Two of these close the ends of a shaft guide on a laboratory stirrer, so 600 are needed a year. Each keeps a plastic bush in its housing, and is removed when the bush is worn.

The housing is of 304 stainless steel, 36 mm across, with an M25 x 1 thread 10 mm deep in each end. With the housing's end face as datum, the bush ends about 8 mm inside. The bush is 23.9 mm across, with a 20.5 mm bore near its ends.

A 16 mm shaft passes through. It pivots in a short land at the bush's middle, 47.5 mm inside the datum. It must be free to lean at least 2.6° to any side, because motor and guide are never quite in line. It turns at up to 450 rpm.

Vapour of ethanol and acetone comes up from the flask below, and the guide is wiped with 70% ethanol.

The cap has to hold the bush in while leaving the shaft room to lean. Both come down to its bore. At 21.5 mm it gives the shaft 2.75 mm all round. The cap's outer face is 47.5 + 7 = 54.5 mm from the pivot, so the shaft can lean atan(2.75 / 54.5) = 2.9°. The spigot's end still overlaps the bush's wall, so the bush can't pass.

It is turned and threaded from 304 bar in one chucking, then parted off and faced. Stainless needs no coating, which would wear off the thread. But 304 can gall and seize on the housing's 304, so the thread is greased thinly with PFPE grease each time the cap is fitted; neither ethanol nor acetone dissolves it.

The M25 x 1 spigot is 8 mm long. A 2 mm wide relief under the flange lets the thread run out, so the flange seats flat on the housing. The flange is 36 mm across, flush with the housing, and 7 mm thick. Two flats, 34 mm apart and 5 mm high, take a spanner, since a smooth round cap could not be undone after years of use.

CAD program (build123d, mm):

```python
"""Steady cap."""

from build123d import *

STEADY_D = 36
LID_T, LID_BORE, LID_FLATS, LID_FLAT_H = 7, 21.5, 34, 5  # the steady's caps
LID_THREAD = 25
LID_SPIGOT = 8
RELIEF = 2
UP = (Align.CENTER, Align.CENTER, Align.MIN)


def flats(across, start, end):
    """Two flats on a round body, from z = start to end."""
    with Locations((0, 0, start)), GridLocations(1, 2 * across, 1, 2):
        Box(2 * across, across, end - start, align=UP, mode=Mode.SUBTRACT)


def turned(*points):
    """A solid about z through (radius, z) corners."""
    with BuildPart() as body:
        with BuildSketch(Plane.XZ):
            Polygon(*points, align=None)
        revolve(axis=Axis.Z)
    return body.part


LID = [(LID_THREAD / 2 - 0.8, -LID_SPIGOT), (LID_THREAD / 2, 0.8 - LID_SPIGOT), (LID_THREAD / 2, -RELIEF), (LID_THREAD / 2 - 0.8, -RELIEF), (LID_THREAD / 2 - 0.8, 0),
       (STEADY_D / 2 - 0.5, 0), (STEADY_D / 2, 0.5), (STEADY_D / 2, LID_T - 1), (STEADY_D / 2 - 1, LID_T)]

with BuildPart() as cap:
    add(turned((LID_BORE / 2, -LID_SPIGOT), *LID, (LID_BORE / 2, LID_T)))
    flats(LID_FLATS, LID_T - LID_FLAT_H, LID_T)

result = cap.part
```
